This part is the tube behind the head of a gear puller. A handle runs along its outside to set the jaws, and the forcing screw passes through it without touching.

Take the floor of the head's socket as datum, with distances rearward. The socket is threaded 1-12 UNF and is 12.5 mm deep. The handle has the same thread, 29 mm long; its front end travels from 12.5 to 93 mm, and at least 10 mm of thread must stay in mesh. The screw is 15.9 mm across. Its hexagon comes up against the sleeve's rear end, so length here costs pulling travel: stay within 115 mm.

The handle loads the sleeve with about 1.6 kN along the axis. Assembly tightens it to 60 N m, and can reach it only from the rear, with a standard hexagon key. Expect grease, grit and damp. We need 4,000 a year.

The load is light, so the sizes follow from what must pass inside and outside. C45 tube is strong enough without hardening; it is threaded, parted off, broached and zinc plated.

One 1-12 UNF thread over the whole length serves both the head and the handle. The 17.4 mm bore clears the screw by 0.76 mm all round. Between bore and thread root the wall is about 2.7 mm: 1.6 kN over 170 mm² is under 10 MPa.

The length is 107 mm. With the handle at 93 mm and a 1.5 mm end chamfer, about 12 mm of thread is still in mesh.

The rear end takes a 17 mm hexagon key in a socket 17.1 mm across flats and 12 mm deep. The flats fall inside the bore, so the broach cuts only six corners. The wall is thinnest there, about 1.5 mm, so the screw's hexagon must not be forced against this end.

The model, in OpenSCAD:

```openscad
// Sleeve.

$fn = 96;

INCH = 25.4;
SLEEVE_D = INCH;
SLEEVE_L = 107;
SLEEVE_CHAMFER = 1.5;
SLEEVE_BORE = 17.4;  // clears the screw
// socket in the rear end for a 17 mm hexagon key ISO 2936
KEY_AF = 17.1;
KEY_DEPTH = 12;

eps = 0.01;

module sleeve() {
    r = SLEEVE_D / 2;
    c = SLEEVE_CHAMFER;
    difference() {
        rotate_extrude()
            polygon([
                [0, 0], [r - c, 0], [r, c],
                [r, SLEEVE_L - c], [r - c, SLEEVE_L], [0, SLEEVE_L]
            ]);
        translate([0, 0, -eps])
            cylinder(d = SLEEVE_BORE, h = SLEEVE_L + 2 * eps);
    }
}

module socket() {
    translate([0, 0, SLEEVE_L - KEY_DEPTH])
        cylinder(d = KEY_AF / cos(30), h = KEY_DEPTH + eps, $fn = 6);
}

difference() {
    sleeve();
    socket();
}
```
